Design the turning frame between a 150 kg robot's base and shoulder; 600 yearly, coolant splash. Datum: turning axis at the floor; x forward, y left, z up, mm.

- Turning gearbox: face z 320, spigot 400, 24 M12 on 440.
- Its motor: face z 400 at (−147, −53). A 258 gear runs in oil at z 334–358; a 100 sleeve passes up through it, seal 120 × 12.
- Shoulder axis: x 320, z 680. Gearbox: face y −30, spigot 364, 24 M12 on 392. Motor: face y 95.
- Both motors: pilot 114.3, four M12 on 200.
- Stop pin: 46, M20 end, at (263, 0), 51 kN.
- Arm buffers: 30 across, y −180, 224 from the shoulder axis, 171 off the arm's centreline; contact at −67° and +142°.
- Electronics cover: 220 × 120, y 190, centre x 65, z 443.
- Hose brackets: M8.

Peaks: 11,000 Nm turning, 15,000 Nm shoulder.

One ductile-iron sand casting joins the two gearbox seats, the gears' oil room and the electronics box, and is milled from four sides. A weldment would need all these walls fitted and stress-relieved.

The column between disc and shoulder is hollow, with walls about 17 mm thick at their thinnest. A window at the front and a round hole at the rear carry its core. Across these openings the section modulus is about 0.95 × 10⁶ mm³, so 15,000 Nm gives some 16 MPa. Without a drain, coolant that splashes in would stand up to 43 mm deep, from the floor at z 359 to the window's sill at z 402. A 10 mm hole at (260, 65), drilled from below through the 14 mm floor, lets it out.

The shoulder is a ring 464 mm across, with the gearbox on its right face and the motor on its left, which keeps both on one axis.

The stop pin sits 40 mm deep in a close socket, so the blow bypasses its M20 thread. Two cast lugs meet the arm's buffers squarely. The electronics box has a rim 17 mm wide for its gasket and screws.

The model, in build123d:

```python
"""Frame."""

import math
from collections import namedtuple
from functools import cache
from build123d import *

Facing = namedtuple("Facing", "name way level spot d inner height", defaults=(0, 5))
Flat = namedtuple("Flat", "name way level low high corner height", defaults=(31.5, 5))
Bore = namedtuple("Bore", "name way level spot d depth cored", defaults=(0,))
Mouth = namedtuple("Mouth", "name way level spot d")  # the lead-in at the far end of a bore, where an O-ring enters
BackFace = namedtuple("BackFace", "name way level spot d inner width")  # the far side of a flange, faced by a disc cutter
Slot = namedtuple("Slot", "name way level spot width length depth angle")
SpotFaces = namedtuple("SpotFaces", "name way level spots d height")
Drilled = namedtuple("Drilled", "name way level spots d depth")
Reamed = namedtuple("Reamed", "name way level spots d depth")
Tapped = namedtuple("Tapped", "name way level spots d depth fine", defaults=(0,))
Teeth = namedtuple("Teeth", "module count start end backlash")  # backlash: this gear's half
Keyway = namedtuple("Keyway", "width top seat count", defaults=(1,))  # top and seat count from the shaft's axis
Motor = namedtuple("Motor", "side corner flange_d flange_t length pilot circle bolt shaft reach key end_screw cover stack")
Reducer = namedtuple("Reducer", "flange_d flange_t body spigot front carrier rear out bolts bolt taps tap motor gear_d gear_end dowel")
Ring = namedtuple("Ring", "bore outside width")
WAYS = {"+X": (1, 0, 0), "-X": (-1, 0, 0), "+Y": (0, 1, 0), "-Y": (0, -1, 0), "+Z": (0, 0, 1), "-Z": (0, 0, -1)}
PITCH = {3: 0.5, 4: 0.7, 5: 0.8, 6: 1, 8: 1.25, 10: 1.5, 12: 1.75, 16: 2, 20: 2.5}
CENTRE = (0, 0)
CUT = Mode.SUBTRACT


def polar(radius, angle, centre=CENTRE):
    return centre[0] + radius * math.cos(math.radians(angle)), centre[1] + radius * math.sin(math.radians(angle))


def heading(a, b):
    return math.degrees(math.atan2(b[1] - a[1], b[0] - a[0]))


def swung(spot, angle, centre=CENTRE):
    return polar(math.hypot(*spot[:2]), heading(CENTRE, spot) + angle, centre) + tuple(spot[2:])


def circle_of(d, count, start=0, centre=CENTRE, skip=()):
    return tuple(polar(d / 2, start + 360 * k / count, centre) for k in range(count) if k not in skip)


def both_sides(*spots):
    """The spots and their mirror images, in order round an outline."""
    return (*((u, -v, *r) for u, v, *r in spots), *spots[::-1])


def box(width, height, radius, centre=CENTRE):
    return tuple((centre[0] + u * width / 2, centre[1] + v * height / 2, radius) for u, v in ((-1, -1), (1, -1), (1, 1), (-1, 1)))


def centres(a, b):
    return a.module * (a.count + b.count) / 2


SHOULDER = (320, 680)  # axis 2: ahead of axis 1, above the floor
RANGES = {1: (-170, 170), 2: (-65, 140), 3: (-180, 70), 4: (-300, 300), 5: (-130, 130), 6: (-360, 360)}
OVERRUN = 2  # degrees from the end of the range of axis 2 or 3 to its damper
STOCK = 4  # machining stock on castings
BACKLASH = 0.1  # off each gear ahead of reducer 1
GASKET = 1.2
TOOLING_D = 6.6  # holes by which a casting is held for machining
KEYS = {19: Keyway(6, 12.3, 6), 20: Keyway(6, 12.8, 6.5), 25: Keyway(8, 15.8, 8.5, 2), 26: Keyway(6, 16, 12, 6),
        32: Keyway(10, 19.3, 11)}  # DIN 6885 keys; 26 is the spline ISO 14 6 x 26 x 32
LARGE = Motor(180, 36, 232, 18, 235, 114.3, 200, 12, 32, 66, KEYS[32], 8, 45, 93)
LONG_STACK = LARGE._replace(stack=128)  # motor 2 lifts the arm without a balancer
REDUCER_2 = Reducer(420, 40, 364, 40, 95, 330, 30, 101, circle_of(392, 24, 7.5), 12,
                    circle_of(296, 18, skip=(1, 2, 7, 8)), 16, LONG_STACK, 46, 140, polar(148, 270))
SEALS = {"frame": Ring(100, 120, 12), "tube": Ring(210, 240, 15), "sleeve": Ring(85, 105, 10), "tilt": Ring(85, 100, 6),
         "trunnion": Ring(110, 130, 8)}
DAMPER_HEIGHT = 20


def slip(d):
    """The milled hole that a large spigot slides into"""
    return round(d + (0.08 if d < 250 else 0.12), 2)


def zero_hole(axis, way, level, spot, depth=12):
    """One of the two holes, a link each, that the calibration gauge joins when the axis stands at zero"""
    return Reamed(f"zero of axis {axis}", way, level, (spot,), 8, depth)


def motor_bolts(motor, centre=CENTRE):
    return circle_of(motor.circle, 4, 45, centre)


def motor_seat(motor, way, level, spot, wall, thread):
    return [Bore("motor pilot", way, level, spot, slip(motor.pilot), wall, motor.pilot - 2 * STOCK),
            Tapped("motor screws", way, level, motor_bolts(motor, spot), motor.bolt, thread)]


ZERO_1 = (268, -130)
ZERO_2 = (0, 221)
FRAME_SOLE = 320
CASE_SPIGOT = 400
CASE_BOLTS = circle_of(440, 24, 7.5)
FRAME_D = 510
FRAME_TOP = 400
PINION_1_TEETH, CENTRE_TEETH = Teeth(3, 20, 30, 58, BACKLASH), Teeth(3, 84, 0, 24, BACKLASH)
MOTOR_1_AT = polar(centres(PINION_1_TEETH, CENTRE_TEETH), 200)
STOP_PIN_AT = (263, 0)
STOP_PIN_SEAT = 373
STOP_SOCKET = Bore("stop pin socket", "-Z", 333, STOP_PIN_AT, 46, 40)  # takes the blow off the pin's thread
SHOULDER_D, SHOULDER_FACE, MOTOR_2_SEAT = 464, -30, 95
COLUMN_WALL, GEARBOX_2_RELIEF = 17, 432
FRONT_PRINT, REAR_PRINT = box(44, 52, 8, (10, 428)), (60, (20, 442))  # the window and the round hole that carry the column's core
BOARD_BOX, BOARD_FLOOR, BOARD_FACE = (65, 443), 122, 190
BOARD_COVER_PITCH = 50.5
BOARD_COVER_SCREWS = both_sides(*((k * BOARD_COVER_PITCH, 51) for k in range(-2, 3))) + circle_of(4 * BOARD_COVER_PITCH, 2)
MEASURING_HOLES = both_sides((-57, 31), (57, 31))
MEASURING_AT = (40, BOARD_BOX[1])
SPACER_STUD = 8
BATTERY_AT, BATTERY_PITCH, GROMMET_AT, GROMMET_SEAT = (131, BOARD_BOX[1]), 48, (30, 151), BOARD_BOX[1] + 57
BATTERY_SEAT = BOARD_FLOOR - 2
BOARD_THREADS = Tapped("measuring board", "+Y", BATTERY_SEAT, tuple(swung(s, 0, MEASURING_AT) for s in MEASURING_HOLES), 3, SPACER_STUD + 1)
FRAME_ZERO = [zero_hole(1, "+Z", 389, ZERO_1, 52), zero_hole(2, "-Y", SHOULDER_FACE + 2, swung(ZERO_2, 0, SHOULDER))]
FRAME_SADDLE = Tapped("saddle", "-Y", -201, ((45, 450),), 8, 16)
DISC_THREAD = Tapped("accessory", "+Z", 362, ((6, -237),), 8, 14)
FORK_SCREWS = ((151, 668), (134, 526))
POST_FACE, POST_SCREWS = 5, ((-272, 365), (-294, 365))
OIL_1, OIL_2 = ((10, -120),), (polar(142, 90, SHOULDER), polar(142, -50, SHOULDER))
FRAME_TOOLING = [Drilled("tooling", "-Z", 335, tuple(polar(248.5, angle) for angle in (100, 150, 225, 255)), TOOLING_D, 28)]
FRAME_CUTS = [
    Facing("sole", "-Z", FRAME_SOLE, CENTRE, 530, 380),
    Bore("gearbox 1 spigot", "-Z", FRAME_SOLE, CENTRE, slip(CASE_SPIGOT), 9, CASE_SPIGOT - 2 * STOCK),
    Tapped("gearbox 1 bolts", "-Z", FRAME_SOLE, CASE_BOLTS, 12, 26),
    Bore("stop pin recess", "-Z", FRAME_SOLE, STOP_PIN_AT, 56, STOP_SOCKET.level - FRAME_SOLE),
    STOP_SOCKET,
    Tapped("stop pin", "-Z", STOP_PIN_SEAT, (STOP_PIN_AT,), 20, 34),
    Drilled("column drain", "-Z", 345, ((260, 65),), 10, 16),  # through the column's lowest floor, beside the disc
    Flat("motor 1 seat", "+Z", FRAME_TOP, (-280, -185), (-20, 80)),
    Facing("seal boss", "+Z", FRAME_TOP, CENTRE, 160, 100),
    *motor_seat(LARGE, "+Z", FRAME_TOP, MOTOR_1_AT, 14, 22),
    Bore("seal", "+Z", FRAME_TOP, CENTRE, SEALS["frame"].outside, SEALS["frame"].width, 108),
    SpotFaces("oil plug seat", "+Z", 384, OIL_1, 22, 4),
    Tapped("oil plug", "+Z", 384, OIL_1, 12, 24, 1.5),
    SpotFaces("grommet seat", "+Z", GROMMET_SEAT, (GROMMET_AT,), 50, 4),
    SpotFaces("grommet", "+Z", GROMMET_SEAT - 16, (GROMMET_AT,), 44, 17),
    Facing("gearbox 2 seat", "-Y", SHOULDER_FACE, SHOULDER, 430, 350),
    Bore("gearbox 2 spigot", "-Y", SHOULDER_FACE, SHOULDER, slip(REDUCER_2.body), REDUCER_2.spigot + 1, REDUCER_2.body - 2 * STOCK),
    Tapped("gearbox 2 bolts", "-Y", SHOULDER_FACE, tuple(swung(s, 0, SHOULDER) for s in REDUCER_2.bolts), 12, 24),
    Facing("motor 2 seat", "+Y", MOTOR_2_SEAT, SHOULDER, 330, 100),
    *motor_seat(LARGE, "+Y", MOTOR_2_SEAT, SHOULDER, 14, 22),
    Tapped("oil plugs", "+Y", MOTOR_2_SEAT, OIL_2, 12, 14, 1.5),
    Drilled("oil ways", "+Y", MOTOR_2_SEAT, OIL_2, 10.5, 75),
    SpotFaces("fork bracket seats", "+Y", MOTOR_2_SEAT, FORK_SCREWS, 40, 5),
    Tapped("fork bracket", "+Y", MOTOR_2_SEAT, FORK_SCREWS, 8, 18),
    FRAME_SADDLE,
    Flat("post seat", "+Y", POST_FACE, (-330, 325), (-257, 405), 20),
    Tapped("post", "+Y", POST_FACE, POST_SCREWS, 8, 18),
    Flat("board cover face", "+Y", BOARD_FACE - GASKET, (-70, 380), (200, 516)),
    Tapped("board cover", "+Y", BOARD_FACE, tuple(swung(s, 0, BOARD_BOX) for s in BOARD_COVER_SCREWS), 6, 12),
    Flat("battery seat", "+Y", BATTERY_SEAT, (108, 403), (154, 483), 20, 3),
    SpotFaces("board seats", "+Y", BATTERY_SEAT, BOARD_THREADS.spots, 12, 3),
    Tapped("battery", "+Y", BATTERY_SEAT, circle_of(BATTERY_PITCH, 2, 90, BATTERY_AT), 6, 10)]
DAMPERS_2, DAMPER_2_SEAT = (-180, 224), 151


def point(way, level, spot=CENTRE):
    k = "XYZ".index(way[-1])
    return (*spot[:k], level, *spot[k:])


def plane(way, level, spot=CENTRE):
    return Plane(point(way, level, spot), x_dir=(0, 1, 0) if way[1] == "X" else (1, 0, 0), z_dir=WAYS[way])


def on(way, level, spot=CENTRE, turn=0):
    return plane(way, level, spot).location * Rot(0, 0, turn)


def across(axis, level):
    """The sketch plane whose two coordinates are those of a spot."""
    return plane({"X": "+X", "Y": "-Y", "Z": "+Z"}[axis], level)


def chain(arcs):
    """A face bounded by arcs (three points) or corners (one point), with straight lines between them."""
    edges = []
    for here, after in zip(arcs, arcs[1:] + arcs[:1]):
        if len(here) == 3:
            edges.append(Edge.make_three_point_arc(*here))
        if (Vector(here[-1]) - Vector(after[0])).length > 1e-6:
            edges.append(Edge.make_line(here[-1], after[0]))
    return Face(Wire(edges))


def outline(corners, grow=0):
    """A polygon of corners (u, v) or (u, v, radius), anticlockwise, grown all round."""
    spots, arcs = [Vector(*c[:2]) for c in corners], []
    for k, corner in enumerate(corners):
        a, b = (spots[k] - spots[k - 1]).normalized(), (spots[(k + 1) % len(spots)] - spots[k]).normalized()
        tip = spots[k] + Vector(a.Y + b.Y, -a.X - b.X) * (grow / (1 + a.dot(b)))
        if len(corner) == 2:
            arcs.append((tip,))
            continue
        half = math.acos(a.dot(b)) / 2
        radius = max(corner[2] + math.copysign(1, a.cross(b).Z) * grow, 2)
        run = radius * math.tan(half)
        arcs.append((tip - a * run, tip + (b - a).normalized() * (radius / math.cos(half) - radius), tip + b * run))
    return chain(arcs)


def belt(circles, grow=0):
    """The outline of a belt laid anticlockwise round circles (u, v, radius)."""
    normals = [heading(a, b) - math.degrees(math.acos((a[2] - b[2]) / math.dist(a[:2], b[:2]))) for a, b in zip(circles, circles[1:] + circles[:1])]
    return chain([tuple(polar(c[2] + grow, normals[k - 1] + part * ((normals[k] - normals[k - 1]) % 360), c) for part in (0, 0.5, 1))
                  for k, c in enumerate(circles)])


def prism(axis, sketch, start, end, mode=Mode.ADD):
    extrude(across(axis, start) * sketch, end - start, dir=WAYS["+" + axis], mode=mode)


def lofted(axis, rows, mode=Mode.ADD, ruled=True):
    loft([across(axis, level) * sketch for level, sketch in rows], ruled=ruled, mode=mode)


def spun(profile):
    """A solid about Z from a closed profile of (diameter, z) or (diameter, z, corner radius)."""
    return Solid.revolve(Plane.XZ * outline([(d / 2, *rest) for d, *rest in profile]), 360, Axis.Z)


def turned(axis, profile, spots=(CENTRE,), mode=Mode.ADD):
    add([on("+" + axis, 0, spot) * spun(profile) for spot in spots], mode=mode)


def boss(axis, d, start, end, spots=(CENTRE,), mode=Mode.ADD, tip=None):
    turned(axis, [(0, start), (d, start), (tip or d, end), (0, end)], spots, mode)


def pitch_of(cut):
    return cut.fine or PITCH[cut.d]


def pilot_of(cut):
    """Diameter and full depth of the hole that is drilled for a feature."""
    if isinstance(cut, Tapped):
        return round(cut.d - pitch_of(cut) + 0.01, 1), cut.depth + 2 * pitch_of(cut)
    if isinstance(cut, Reamed):
        return cut.d - (0.2 if cut.d < 13 else 0.5), cut.depth + 1
    return cut.d, cut.depth


def slot_ends(cut):
    return circle_of(cut.length - cut.width, 2, cut.angle, cut.spot)


LEAD_IN, DRILL_POINT = 0.8, 0.3
MOUTH, LEAD_SLOPE = 1, math.tan(math.radians(30))  # lead-ins for O-rings and lips


def machine(cuts):
    """Takes faces, bores and holes out of the part that is being built."""
    tools = []
    for cut in cuts:
        if isinstance(cut, Flat):
            (u0, v0), (u1, v1) = cut.low, cut.high
            sketch = outline(box(u1 - u0, v1 - v0, cut.corner, ((u0 + u1) / 2, (v0 + v1) / 2)))
            tools.append(Solid.extrude(across(cut.way[1], cut.level) * sketch, Vector(WAYS[cut.way]) * cut.height))
            continue
        if isinstance(cut, Slot):
            sketch = belt([(*end, cut.width / 2) for end in slot_ends(cut)])
            tools.append(Solid.extrude(across(cut.way[1], cut.level) * sketch, Vector(WAYS[cut.way]) * -cut.depth))
            continue
        if isinstance(cut, Facing):
            profile = [(cut.inner, 0), (cut.d, 0), (cut.d, cut.height), (cut.inner, cut.height)]
        elif isinstance(cut, BackFace):
            profile = [(cut.inner, -cut.width), (cut.d, -cut.width), (cut.d, 0), (cut.inner, 0)]
        elif isinstance(cut, SpotFaces):
            profile = [(0, 0), (cut.d, 0), (cut.d, cut.height), (0, cut.height)]
        elif isinstance(cut, Mouth):
            profile = [(0, 0), (cut.d + 2 * MOUTH, 0), (cut.d - 2 * MOUTH, 2 * MOUTH / LEAD_SLOPE), (0, 2 * MOUTH / LEAD_SLOPE)]
        elif isinstance(cut, Bore):
            profile = [(0, -cut.depth), (cut.d, -cut.depth), (cut.d, -LEAD_IN), (cut.d + 2 * LEAD_IN, 0), (0, 0)]
        else:
            d, depth = pilot_of(cut)
            mouth = [(d, 0)] if d == cut.d else [(d, -cut.depth), (cut.d, -cut.depth), (cut.d, 0)]
            profile = [(0, -depth - DRILL_POINT * d), (d, -depth), *mouth, (0, 0)]
        tools += [on(cut.way, cut.level, spot) * spun(profile) for spot in (cut.spots if "spots" in cut._fields else [cut.spot])]
    add(tools, mode=CUT)


def stop_face(spot, seat, limit, centre, inner, outer):
    """Two ends of the face that a damper of the lower arm meets, as seen from the neighbouring link."""
    return [swung((math.copysign(abs(seat) + DAMPER_HEIGHT, seat), spot + reach), limit + math.copysign(OVERRUN, limit), centre) for reach in (inner, outer)]


@cache
def frame_casting():
    # height, rear, front, right, left, corner radius
    rows = ((345, 70, 290, -135, 120, 60), (400, 82, 385, -95, 112, 55), (465, 88, 455, -42, 88, 45), (540, 92, 508, -25, 55, 30), (640, 96, 535, -24, 30, 22))
    section = lambda x0, x1, y0, y1, r: outline(box(x1 - x0, y1 - y0, r, ((x0 + x1) / 2, (y0 + y1) / 2)))
    with BuildPart() as room:
        lofted("Z", [(z, section(*row)) for z, *row in ((345, 88, 250, -114, 103, 43), (400, 99, 356, -73, 94, 38), (465, 105, 433, -22, 70, 28), (540, 109, 489, -8, 37, 13))], ruled=False)
        turned("Y", [(0, -90), (GEARBOX_2_RELIEF + 2 * COLUMN_WALL + 4, -90), (GEARBOX_2_RELIEF + 2 * COLUMN_WALL + 4, -24), (GEARBOX_2_RELIEF, -5), (0, -5)], [SHOULDER], CUT)
        boss("Z", 2 * FRAME_D, 340, 359, mode=CUT)
    with BuildPart() as frame:
        lofted("Z", [(z, section(*row)) for z, *row in rows], ruled=False)
        add(room.part, mode=CUT)
        prism("X", outline(FRONT_PRINT), 330, 460, CUT)  # the core rests in this hole
        boss("X", REAR_PRINT[0], 70, 125, REAR_PRINT[1:], CUT)  # and in this one
        boss("Y", GEARBOX_2_RELIEF, -70, SHOULDER_FACE + 3, [SHOULDER], CUT)
        turned("Z", [(0, FRAME_SOLE - STOCK), (484, FRAME_SOLE - STOCK), (486, 335), (FRAME_D, 335, 4), (FRAME_D - 2, 360, 8), (446, 362, 10),
                     (436, 375, 8), (384, 375, 10), (372, 386, 8), (0, 386)])
        shelf = ((*STOP_PIN_AT, 40), (150, 40, 40), (130, -150, 46), (284, -166, 36))
        lofted("Z", [(338, belt((*shelf[:3], (215, -110, 36)))), (364, belt(shelf)), (382, belt(shelf)), (389, belt(shelf, -7))])
        turned("Z", [(0, STOP_SOCKET.level - 3), (74, STOP_SOCKET.level - 3), (74, 380), (56, 382), (40, 424, 8), (0, 424)], [STOP_PIN_AT])
        turned("Y", [(0, SHOULDER_FACE - STOCK), (424, SHOULDER_FACE - STOCK), (428, SHOULDER_FACE + 2), (SHOULDER_D, SHOULDER_FACE + 2, 6),
                     (SHOULDER_D, 8, 20), (262, MOTOR_2_SEAT - 3, 8), (244, MOTOR_2_SEAT - 3), (240, MOTOR_2_SEAT + STOCK), (0, MOTOR_2_SEAT + STOCK)], [SHOULDER])
        boss("Y", 40, 42, MOTOR_2_SEAT + STOCK, OIL_2 + FORK_SCREWS, tip=30)
        turned("Z", [(0, 340), (190, 340), (238, 364), (234, FRAME_TOP + STOCK), (0, FRAME_TOP + STOCK)], [MOTOR_1_AT])
        boss("Z", 156, 380, FRAME_TOP + STOCK, tip=150)
        front = stop_face(DAMPERS_2[1], DAMPER_2_SEAT, -RANGES[2][1], SHOULDER, 16, -18)
        prism("Y", outline([(240, 370), (325, 370, 6), *front, (285, front[1][1], 10)]), DAMPERS_2[0] - 17, DAMPERS_2[0] + 22)
        rear = stop_face(DAMPERS_2[1], -DAMPER_2_SEAT, -RANGES[2][0], SHOULDER, -18, 18)
        prism("Y", outline([(-12, 355), (112, 355), *rear, (12, rear[1][1] - 12, 10)]), DAMPERS_2[0] - 19, DAMPERS_2[0] + 17)
        boss("Y", 32, -190, FRAME_SADDLE.level, FRAME_SADDLE.spots, tip=30)
        prism("Y", outline(box(80, 42, 8, (-267, 364))), POST_FACE - 27, POST_FACE + STOCK)
        prism("Y", outline(box(220, 120, 12, BOARD_BOX)), BOARD_FLOOR - 20, BOARD_FACE - GASKET + STOCK)
        prism("Y", outline(box(200, 46, 8, (BOARD_BOX[0], 373))), BOARD_FLOOR - 16, BOARD_FACE - 8)
        prism("Y", outline(box(186, 86, 8, BOARD_BOX)), BOARD_FLOOR, BOARD_FACE + 10, CUT)
        turned("Z", [(0, 310), (CASE_SPIGOT - 2 * STOCK, 310), (CASE_SPIGOT - 2 * STOCK, 331), (360, 348, 10), (290, 364, 10), (108, 364), (108, 410), (0, 410)], mode=CUT)
        turned("Z", [(0, 325), (78, 325), (80, 366), (LARGE.pilot - 2 * STOCK, 380), (LARGE.pilot - 2 * STOCK, 410), (0, 410)], [MOTOR_1_AT], CUT)
        cored = REDUCER_2.body - 2 * STOCK
        turned("Y", [(0, -50), (cored, -50), (cored, 18, 6), (250, 60, 12), (LARGE.pilot - 2 * STOCK, 62), (LARGE.pilot - 2 * STOCK, 110), (0, 110)], [SHOULDER], CUT)
    return frame.part


casting = frame_casting()
cuts = [*FRAME_TOOLING, *FRAME_CUTS, BOARD_THREADS, DISC_THREAD, *FRAME_ZERO]

with BuildPart() as piece:
    add(casting)
    machine(cuts)

result = piece.part
```
